At the end of each arm of a spraying drone, a motor has to stand upright on a horizontal 50 mm tube with a 1.2 mm wall. Take the point where the rotor's axis crosses the tube's as the datum, with x outward; the tube ends at x = 62. The motor has a flat base 96 mm across, M5 threads at (±19, ±37) and cooling-air inlets in its underside. A speed controller on the tube needs two M4 threads at (-59.5, ±13.5), 33 mm up. A spray bracket hangs from M4 threads at x = -27 and 11, y = ±7, with its face 42 mm down. Thrust reaches 343 N and torque 17 N m. The motor must keep its tilt and radius after repairs. Spray and rain reach everything. Six per aircraft make 300 a year.

One milled piece of 6061 serves motor, controller and spray bracket, so all three keep their places on the tube.

A sleeve 96 mm long, bored to 50.1 mm, is slit below and closed by two M5 screws in a keel. Friction alone could slip, so a 5 mm cross hole at x = 40 takes a pin through sleeve and tube. The pin sets tilt and radius again after a repair.

On top is a 5 mm pad, 100 mm round, with a tail for the controller's screws. Four lands 3 mm high carry the motor, and its cooling air enters between them. The motor's screws come from below, at ±37 mm, where their heads clear the sleeve.

The keel reaches down to 42 mm and has four blind M4 threads, 8 mm deep, for the bracket. They are staggered with the clamp screws. Three slots through the sleeve's sides save weight.

The model, in build123d:

```python
"""Motor mount."""

import math
from build123d import *

CLEAR = {3: 3.4, 4: 4.5, 5: 5.5, 6: 6.6, 8: 9}
PITCH = {3: 0.5, 4: 0.7, 5: 0.8, 6: 1, 8: 1.25}
LEAD_IN = 0.5
SLIT = 1.5
TUBE_SEAT = 50.1
TIP_OVER = 62  # tube and mount end this far past the rotor axis
CROSS_PIN_D = 5
MOUNT_D, MOUNT_FLATS, MOUNT_IN, MOUNT_BLEND = 57, 56, -34, 8.5
PAD_Z, PAD_T, PAD_D, PAD_TAIL, PAD_W, PAD_BLEND = 33, 5, 100, -66, 36, 8.5
LAND_D, LAND_H = 12, 3  # the motor stands on four lands, and draws its cooling air in between them
MOTOR_Z = PAD_Z + LAND_H
MOUNT_PIN_X, SIGHT_X, SIGHT_D = 40, (-29.5, 13), 2.5
MOUNT_KEEL_W, MOUNT_KEEL_Z = 26, -42
MOUNT_SCREW_X, MOUNT_SCREW_Z = (-14, 26), -35.5
WINDOW_X, WINDOW_Z, WINDOW_W, WINDOW_H = (-20, 2, 24), -1, 10, 30
MOTOR_HOLES = [(x, y) for x in (-19, 19) for y in (-37, 37)]
EAR_Y = 13.5
ESC_EAR_X = -59.5
SOCKET_HOLES, SOCKET_TAP = [(x, y) for x in (-27, 11) for y in (-7, 7)], 8


def bar(a, b, d):
    return Solid.make_cylinder(d / 2, (Vector(b) - Vector(a)).length, Plane(a, z_dir=Vector(b) - Vector(a)))


def hole(a, b, d):
    add(bar(a, b, d), mode=Mode.SUBTRACT)


def holes(spots, z0, z1, d):
    add([bar((x, y, z0), (x, y, z1), d) for x, y in spots], mode=Mode.SUBTRACT)


def tapped(mouths, way, d, depth):
    """Blind threads, and the core holes that run on under them."""
    for across, deep in ((d, depth), (round(d - PITCH[d], 1), depth + 1.5 * PITCH[d] + 0.3)):
        add([bar(mouth, Vector(mouth) + Vector(way) * deep, across) for mouth in mouths], mode=Mode.SUBTRACT)


def lead_in(mouth, way, d):
    add(Solid.make_cone(d / 2 + LEAD_IN, d / 2 - 0.5, LEAD_IN + 0.5, Plane(mouth, z_dir=way)), mode=Mode.SUBTRACT)


def block(xs, ys, zs, r=0, mode=Mode.ADD):
    """A block between two x, two y and two z, its upright edges rounded to r."""
    solid = Solid.make_box(*(abs(b - a) for a, b in (xs, ys, zs)), Plane((min(xs), min(ys), min(zs))))
    add(solid.fillet(r, solid.edges().filter_by(Axis.Z)) if r else solid, mode=mode)


def prism(sketch, axis, start, end, mode=Mode.ADD):
    """A sketch in (y, z), (x, z) or (x, y), drawn out along "x", "y" or "z"."""
    plane = {"x": Plane.YZ.offset(start), "y": Plane.XZ.offset(-start), "z": Plane.XY.offset(start)}[axis]
    extrude(plane * sketch, amount=end - start, dir=[float(axis == a) for a in "xyz"], mode=mode)


def corners(sketch, d, spot):
    """The corners of a sketch that lie on the circle d and answer to spot."""
    return [v for v in sketch.vertices() if abs(math.hypot(v.X, v.Y) - d / 2) < 0.01 and spot(v)]


def keeled_ring(d, keel_w, keel_z, blend, pad=None):
    """A ring with a keel for its clamp screws, and a pad (width, underside, top) if there is one."""
    with BuildSketch(mode=Mode.PRIVATE) as ring:
        Circle(d / 2)
        Rectangle(keel_w, -keel_z, align=(Align.CENTER, Align.MAX))
        if pad:
            with Locations((0, pad[2])):
                Rectangle(pad[0], pad[2] - pad[1], align=(Align.CENTER, Align.MAX))
        fillet(corners(ring, d, lambda v: 1 < abs(v.X) and abs(v.Y) > 1), blend)
    return ring.sketch


def clamp_holes(xs, z, keel_w, d):
    """Clearance on the +y side of a slit, thread on the other."""
    add([bar((x, 0, z), (x, keel_w, z), CLEAR[d]) for x in xs], mode=Mode.SUBTRACT)
    add([bar((x, 0, z), (x, -keel_w, z), d) for x in xs], mode=Mode.SUBTRACT)


def mount_section(pad_w):
    with BuildSketch(mode=Mode.PRIVATE) as section:
        add(keeled_ring(MOUNT_D, MOUNT_KEEL_W, MOUNT_KEEL_Z, MOUNT_BLEND, (pad_w, PAD_Z - PAD_T, PAD_Z)))
        with Locations(*[(side * (MOUNT_FLATS / 2 + 1), 0) for side in (-1, 1)]):
            Rectangle(2, WINDOW_H, mode=Mode.SUBTRACT)
    return section.sketch


pad_low = PAD_Z - PAD_T
with BuildPart() as mount:
    prism(mount_section(PAD_D), "x", MOUNT_IN, TIP_OVER)
    block((PAD_TAIL, MOUNT_IN), (-PAD_D / 2, PAD_D / 2), (pad_low, PAD_Z))
    with BuildSketch(mode=Mode.PRIVATE) as plan:
        Circle(PAD_D / 2)
        with Locations((PAD_TAIL, 0)):
            Rectangle(-PAD_TAIL, PAD_W, align=(Align.MIN, Align.CENTER))
        Rectangle(TIP_OVER, MOUNT_D + 0.2, align=(Align.MIN, Align.CENTER))
        fillet(corners(plan, PAD_D, lambda v: 1 < abs(v.Y) < PAD_D / 2 - 1), PAD_BLEND)
    prism(plan.sketch, "z", MOUNT_KEEL_Z - 1, PAD_Z + 1, Mode.INTERSECT)
    add([bar((x, y, PAD_Z), (x, y, MOTOR_Z), LAND_D) for x, y in MOTOR_HOLES])
    hole((MOUNT_PIN_X, -MOUNT_D, 0), (MOUNT_PIN_X, MOUNT_D, 0), CROSS_PIN_D)
    add([bar((x, -MOUNT_D, 0), (x, MOUNT_D, 0), SIGHT_D) for x in SIGHT_X], mode=Mode.SUBTRACT)
    hole((MOUNT_IN, 0, 0), (TIP_OVER, 0, 0), TUBE_SEAT)
    lead_in((MOUNT_IN, 0, 0), (1, 0, 0), TUBE_SEAT)
    with BuildSketch(Plane.XZ):
        with Locations(*[(x, WINDOW_Z) for x in WINDOW_X]):
            SlotOverall(WINDOW_H, WINDOW_W, rotation=90)
    extrude(amount=PAD_D, both=True, mode=Mode.SUBTRACT)
    block((MOUNT_IN, TIP_OVER), (-SLIT / 2, SLIT / 2), (MOUNT_KEEL_Z, 0), mode=Mode.SUBTRACT)
    clamp_holes(MOUNT_SCREW_X, MOUNT_SCREW_Z, MOUNT_KEEL_W, 5)
    holes(MOTOR_HOLES, pad_low - 0.01, MOTOR_Z, CLEAR[5])
    holes([(ESC_EAR_X, y) for y in (-EAR_Y, EAR_Y)], pad_low, PAD_Z, 4)
    tapped([(x, y, MOUNT_KEEL_Z) for x, y in SOCKET_HOLES], (0, 0, 1), 4, SOCKET_TAP)

result = mount.part
```
